The drone's downward camera needs a mount under the battery tray. Measure from the tray's underside at the aircraft's centre, x forward.

Two M3 screws go up through your part and the 1.5 mm tray into posts at (0, ±27). The same screws help to carry the battery, 30 N over six posts, so their grip must not fade with time. The camera is a 28 mm square board, 1.6 mm thick, with 2.4 mm holes on a 22 mm square. Its lens ends 14.5 mm below the board's back. A plug 4 mm high stands on the back, 2 mm aft of the board's middle, and its 3 mm lead leaves to the left.

A range sensor's mount, from 32 mm ahead, reaches 31 mm below the tray and must not block the view. The ground is 95 mm down. Build rate: 200 a year.

The lens has to look past a neighbour that hangs 31 mm down, so I put the board's back 27 mm below the tray, which brings the lens to 41.5 mm. That still leaves 54 mm to the ground.

The part is one PA12 sintering with three zones. A 3 mm flange, 64 mm long, spans the two posts. Its 5 mm holes take metal sleeves, so the screws clamp metal and don't loosen as nylon creeps. A neck of 12 x 14 mm drops from it to a box 32 mm square and 12 mm deep, with 1.5 mm walls. The board's back sits 3 mm inside the box's rim, which shields its edges, on four corner blocks with 1.8 mm pilot holes for thread-forming screws.

A 6 mm wide channel through neck and roof, open to the left, lets the lead out.

The part in CadQuery (millimetres):

```python
"""Camera hanger. Hangs on the screws of the two middle battery posts; the origin lies between them, under the tray."""

import cadquery as cq


def four(x, y):
    """The corners of a rectangle about the origin."""
    return [(x, y), (-x, y), (-x, -y), (x, -y)]


def pairs(*points):
    """Each point, and its twin on the other side."""
    return [(x, side * y) for x, y in points for side in (1, -1)]


LIMITER_D, LIMITER_L = 5, 3  # a metal sleeve where each screw that carries the battery passes through the nylon
PILOT_22 = 1.8
POST_X, POST_Y = 55, 27
POSTS = pairs((POST_X, POST_Y), (0, POST_Y), (-POST_X, POST_Y))
HANGER_T, HANGER_W = LIMITER_L, 64
DOWN_CAMERA_X, DOWN_CAMERA_BOX, DOWN_CAMERA_BOX_H, DOWN_CAMERA_DROP = 5, 32, 12, 30
DOWN_CAMERA_PITCH = 22
DOWN_CAMERA_SET = 3
NECK_X, NECK_L, NECK_W = 3, 12, 14

top = DOWN_CAMERA_BOX_H - DOWN_CAMERA_DROP
corners = [(DOWN_CAMERA_X + x, y) for x, y in four(DOWN_CAMERA_PITCH / 2, DOWN_CAMERA_PITCH / 2)]

hanger = (
    cq.Workplane("XY", origin=(DOWN_CAMERA_X, 0, -DOWN_CAMERA_DROP))
    .box(DOWN_CAMERA_BOX, DOWN_CAMERA_BOX, DOWN_CAMERA_BOX_H, centered=(True, True, False))
    .edges("|Z").fillet(3)
    .faces(">Z").chamfer(1)
)
cavity = (
    cq.Workplane("XY", origin=(DOWN_CAMERA_X, 0, -DOWN_CAMERA_DROP))
    .box(DOWN_CAMERA_BOX - 3, DOWN_CAMERA_BOX - 3, DOWN_CAMERA_BOX_H - 2, centered=(True, True, False))
    .edges("|Z").fillet(1.5)
)
seats = cq.Workplane("XY", origin=(0, 0, DOWN_CAMERA_SET - DOWN_CAMERA_DROP)).pushPoints(corners)
pillars = seats.rect(7.5, 7.5).extrude(DOWN_CAMERA_BOX_H - DOWN_CAMERA_SET - 1.5)
pilots = seats.circle(PILOT_22 / 2).extrude(6.5)
hanger = hanger.cut(cavity).union(pillars).cut(pilots)

neck = (
    cq.Workplane("XY", origin=(NECK_X, 0, top))
    .box(NECK_L, NECK_W, -top, centered=(True, True, False))
    .edges("|Z").fillet(2)
)
plate = (
    cq.Workplane("XY", origin=(NECK_X - 1, 0, -HANGER_T))
    .box(NECK_L + 3, HANGER_W, HANGER_T, centered=(True, True, False))
    .edges("|Z").fillet(4)
)
screws = (
    cq.Workplane("XY", origin=(0, 0, -HANGER_T))
    .pushPoints(POSTS[2:4])
    .circle(LIMITER_D / 2)
    .extrude(HANGER_T)
)
channel = (
    cq.Workplane("XY", origin=(NECK_X, -3, top - HANGER_T - 1))
    .box(6, 16, -top, centered=(True, False, False))
)
hanger = hanger.union(neck).union(plate.cut(screws)).cut(channel)

result = hanger
```
